A survey drone's satellite antenna needs a support that lifts it clear of the batteries and comes off by hand. With z up from the seat and −y forward, the seat offers two T-keys at x ±14, y −9 to 1 (necks 4 wide and 2.3 high, heads 8 wide and 2 thick), engaged by an 11 mm slide aft, an M3 thumb screw from below at y −11, and a contact block flush with its face at y 1.5, whose mate of 16 x 7 x 3 mm goes into the support's foot. On top sits a 43 mm square receiver with screws at (±18, ±18), whose antenna begins 14 mm above its seat and must start at least 115 mm up; a lead whose plug needs a way of 10 x 5.5 mm joins it to the contacts. The packs begin at y 18, the head weighs about 0.1 kg and sees 64 m/s² in landings, it rains, and 100 are made a year.

T-slots, an inner cable way and a slim stem in one piece suit powder-printed PA12, which needs no tooling for 100 a year. The receiver's seat is at 113.5 mm, so the antenna starts at 127.5.

The foot is 44 x 32 mm and ends at y 16, short of the packs. Its slots have 0.3 mm of play round the keys, with wide openings 11 mm aft where the heads enter. A 4 mm hole takes a threaded insert for the thumb screw.

The stem is 10.5 x 14 mm round a 5.5 x 10 mm way that passes the plug, leaving walls of 1.9 to 2.5 mm. If the landing load acts sideways, 6.4 N at about 135 mm gives 0.86 N m, or 4.8 MPa on the rounded section's 181 mm³. A 6.5 mm fillet spreads it into the foot.

The table is 48 mm square, with a recess in its top and counterbores for the screws underneath.

CAD program (build123d, mm):

```python
"""Mast. Its origin is the brief's. KEY_Y, SHOE_Y and THUMB_Y count from the drone's middle, and the mast stands at MAST_Y."""

from build123d import *

CLEAR = {2: 2.4, 2.5: 2.9, 3: 3.4, 4: 4.5, 6: 6.6}  # clearance holes
KEY_X, KEY_Y, KEY_NECK, KEY_HEAD, KEY_PLAY, MAST_SLIDE = 14, (-122, -112), (4, 2.3), (8, 2), 0.3, 11  # T-keys under the mast
SHOE_BLOCK, SHOE_Y, PLUG_WAY = (16, 7, 3), -111.5, (10, 5.5)  # the mast's contacts meet as it slides home; each lead's way passes its plug
MAST_Y, MAST_FOOT, MAST_FOOT_H, MAST_FOOT_R, MAST_STEM, MAST_BLEND, MAST_H = -113, (44, 32), 9.5, 5, (10.5, 14), 6.5, 106
THUMB_Y = -124
INSERT_D = 4
INSERT_L = 6
TABLE, TABLE_R, TABLE_T, TABLE_SCREW = 48, 7, 7.5, 18
GNSS_CAN = (24, 6)
CUT = Mode.SUBTRACT


def quartet(x, y, at=(0, 0)):
    return [(at[0] + i * x, at[1] + j * y) for i in (-1, 1) for j in (-1, 1)]


def discs(d, at=((0, 0),)):
    with BuildSketch() as s:
        with Locations(*at):
            Circle(d / 2)
    return s.sketch


def oblongs(w, h, r=0, at=((0, 0),), angle=0):
    """Rectangles with corner radius r; slots where r is half the width."""
    with BuildSketch() as s:
        with Locations(*at):
            if 2 * r >= min(w, h):
                SlotOverall(max(w, h), min(w, h), rotation=angle + 90 * (h > w))
            elif r:
                RectangleRounded(w, h, r, rotation=angle)
            else:
                Rectangle(w, h, rotation=angle)
    return s.sketch


def between(x0, x1, y0, y1, r=0):
    return oblongs(abs(x1 - x0), abs(y1 - y0), r, [((x0 + x1) / 2, (y0 + y1) / 2)])


def outline(points, r=0):
    """A polygon. r rounds all corners; a third number in a point rounds that one."""
    if sum(p[0] * q[1] - q[0] * p[1] for p, q in zip(points, [*points[1:], points[0]])) < 0:
        points = points[::-1]
    with BuildSketch() as s:
        Polygon(*[p[:2] for p in points], align=None)
        for p in points:
            if radius := p[2] if len(p) > 2 else r:
                fillet(s.vertices().sort_by_distance((*p[:2], 0))[0], radius)
    return s.sketch


def both_sides(points):
    """Half an outline, closed by its mirror image in the second axis."""
    return [*points, *[(-p[0], *p[1:]) for p in points[::-1]]]


def layer(sketch, z0, z1, mode=Mode.ADD, plane=Plane.XY):
    """Extrudes a sketch between two heights over a plane."""
    extrude((plane.offset(z0) * sketch).faces(), amount=z1 - z0, dir=plane.z_dir, mode=mode)


def drill(d, z0, z1, at=((0, 0),), plane=Plane.XY):
    layer(discs(d, at), z0, z1, CUT, plane)


def rim_at(builder, z, axis=Axis.Z):
    """The outer edges of the flat face at that height."""
    faces = [f for f in builder.faces().filter_by(axis) if abs(f.center().dot(axis.direction) - z) < 0.001]
    return max(faces, key=lambda f: f.area).outer_wire().edges()


def mast_keys(y0, y1, z, play=0, mode=Mode.ADD):
    (neck, low), (head, thick) = KEY_NECK, KEY_HEAD
    for x in (-KEY_X, KEY_X):
        layer(between(x - neck / 2 - play, x + neck / 2 + play, y0, y1), z, z + low, mode)
        layer(between(x - head / 2 - play, x + head / 2 + play, y0, y1), z + low - play, z + low + thick + play, mode)


TABLE_Z = MAST_H + TABLE_T
TABLE_SCREWS = quartet(TABLE_SCREW, TABLE_SCREW)

x, y = MAST_FOOT[0] / 2, MAST_FOOT[1] / 2
with BuildPart() as p:
    layer(outline(both_sides([(x - MAST_FOOT_R, -y), (x, MAST_FOOT_R - y), (x, y - MAST_FOOT_R), (x - MAST_FOOT_R, y)]), 3), 0, MAST_FOOT_H)
    fillet(rim_at(p, MAST_FOOT_H), 2)
    layer(oblongs(TABLE, TABLE, TABLE_R), MAST_H, TABLE_Z)
    fillet(rim_at(p, MAST_H), 2)
    layer(oblongs(*MAST_STEM, 4), MAST_FOOT_H, MAST_H)
    fillet([e for e in p.edges() if abs(e.center().Z - MAST_FOOT_H) < 0.001 and abs(e.center().X) < MAST_STEM[0] and abs(e.center().Y) < MAST_STEM[1] / 2 + 1], MAST_BLEND)
    front, back = (y - MAST_Y for y in KEY_Y)
    mast_keys(front - KEY_PLAY, back + MAST_SLIDE, 0, KEY_PLAY, CUT)
    entry = [(way * KEY_X, (front + back) / 2 + MAST_SLIDE) for way in (-1, 1)]
    layer(oblongs(KEY_HEAD[0] + 2 * KEY_PLAY, back - front + 2 * KEY_PLAY, 0, entry), 0, KEY_NECK[1] + KEY_HEAD[1] + KEY_PLAY, CUT)
    layer(oblongs(SHOE_BLOCK[0] + 0.4, SHOE_BLOCK[1] + 0.4, 0, [(0, SHOE_Y - MAST_Y)]), 0, SHOE_BLOCK[2], CUT)
    layer(oblongs(*PLUG_WAY[::-1], 1), 0, TABLE_Z, CUT)
    layer(oblongs(GNSS_CAN[0] + 4, GNSS_CAN[0] + 4, 3), TABLE_Z - 4, TABLE_Z, CUT)
    drill(INSERT_D, 0, INSERT_L + 1, [(0, THUMB_Y - MAST_Y)])
    drill(CLEAR[2], MAST_H, TABLE_Z, TABLE_SCREWS)
    drill(5, MAST_H, TABLE_Z - 3, TABLE_SCREWS)

result = p.part
```
